- Joins a servo's output to a driven wheel of a snake robot and carries that wheel in its bearings. 18 a year.
- Datum: the plane where the wheel seats, z = 0, with inboard negative.
- Two bearings, 25 mm bore, 32 mm outside, 4 mm wide, lie at z = -4 to 0 and -8.8 to -4.8. Their inner rings measure 27.4 mm outside. Inboard of them the housing's bore is 30 mm.
- The servo horn's face is at z = -8: 20.5 mm across, with a central boss 8 mm across and 2 mm high, and M2 threads 2.5 mm deep at 0, 90, 180 and 270° on a 16 mm circle.
- The plastic wheel has an 11 mm bore, four 3.1 mm holes at 45° on a 17.5 mm circle, and two crossed slots over the horn's threads, 4.1 mm wide and 2.4 mm deep.
- Torque: 4.1 N m at stall. Dry, dusty surroundings.

The hub must centre on three neighbours at once, so I turn it from 6061-T6, with all its diameters about one axis.

The bearing seat is 25.01 mm, for a light press. A flange of 27.4 x 0.8 mm backs the inner ring and passes the 30 mm housing bore. In front, a 10.8 mm spigot, 2.5 mm high, centres the wheel.

A recess of 20.6 mm, 1.6 mm deep, slips over the horn and leaves an 8 mm web between horn and wheel. The 8.5 mm bore clears the horn's boss.

Four 2.2 mm holes take M2x10 screws, which reach 2 mm into the horn. Their heads stay proud and enter the wheel's slots, so they drive it: 4.1/(4 × 0.008) = 128 N each. Four M2.5 threads at 45° only hold the wheel on. About 4 mm of metal remains between neighbouring holes.

CAD program (OpenSCAD, mm):

```openscad
// Drive hub.

$fn = 96;

LEAD_IN = 0.4;
CLEAR_M2 = 2.2;
BOSS_D = 8;
DRIVE_HORN_D = 20.5;
DRIVE_HORN_OUT = 2;
WHEEL_PCD = 16;
LEG_H = 36;
BEARING_BORE = 25;
BEARING_W = 4;
BEARING_Z = 37.2;
PRESS = 0.01;
GROOVE_W = 0.8;
HUB_FLANGE_D = 27.4;
HUB_FLANGE_T = 0.8;
HUB_SEAT = 2 * BEARING_W + GROOVE_W;
SPIGOT_D = 11;
SPIGOT_H = 2.5;
HUB_FACE = BEARING_Z + HUB_SEAT;
HUB_BORE = BOSS_D + 0.5;
RECESS_D = DRIVE_HORN_D + 0.1;
DRIVE_HUB_WEB = HUB_FACE - LEG_H - DRIVE_HORN_OUT;
HUB_PCD = 17.5;

module ring_of(pcd, count = 4, start = 45) {
    for (k = [0 : count - 1])
        rotate([0, 0, start + 360 * k / count])
            translate([pcd / 2, 0, 0])
                children();
}

// Half section of a hub's outside, from the spigot to the flange; z = 0 is the face that the wheel bears on.
function hub_profile() =
    let (seat = (BEARING_BORE + PRESS) / 2, spigot = (SPIGOT_D - 0.2) / 2)
    [
        [spigot - LEAD_IN, SPIGOT_H],
        [spigot, SPIGOT_H - LEAD_IN],
        [spigot, 0],
        [seat - LEAD_IN, 0],
        [seat, -LEAD_IN],
        [seat, -HUB_SEAT],
        [HUB_FLANGE_D / 2, -HUB_SEAT],
        [HUB_FLANGE_D / 2, -HUB_SEAT - HUB_FLANGE_T]
    ];

// The rest of the half section: a recess from the back, which leaves so thick a web, and the bore.
function hub_inside(web) =
    let (back = -HUB_SEAT - HUB_FLANGE_T, recess = RECESS_D / 2, bore = HUB_BORE / 2)
    [
        [recess + LEAD_IN, back],
        [recess, back + LEAD_IN],
        [recess, -web],
        [bore, -web],
        [bore, SPIGOT_H]
    ];

module hub() {
    difference() {
        rotate_extrude()
            polygon(concat(hub_profile(), hub_inside(DRIVE_HUB_WEB)));
        ring_of(WHEEL_PCD, start = 0)  // for the screws into the horn, whose heads drive the wheel
            cylinder(d = CLEAR_M2, h = 20, center = true);
        ring_of(HUB_PCD)
            cylinder(r = 1.25, h = 20, center = true);
    }
}

hub();
```
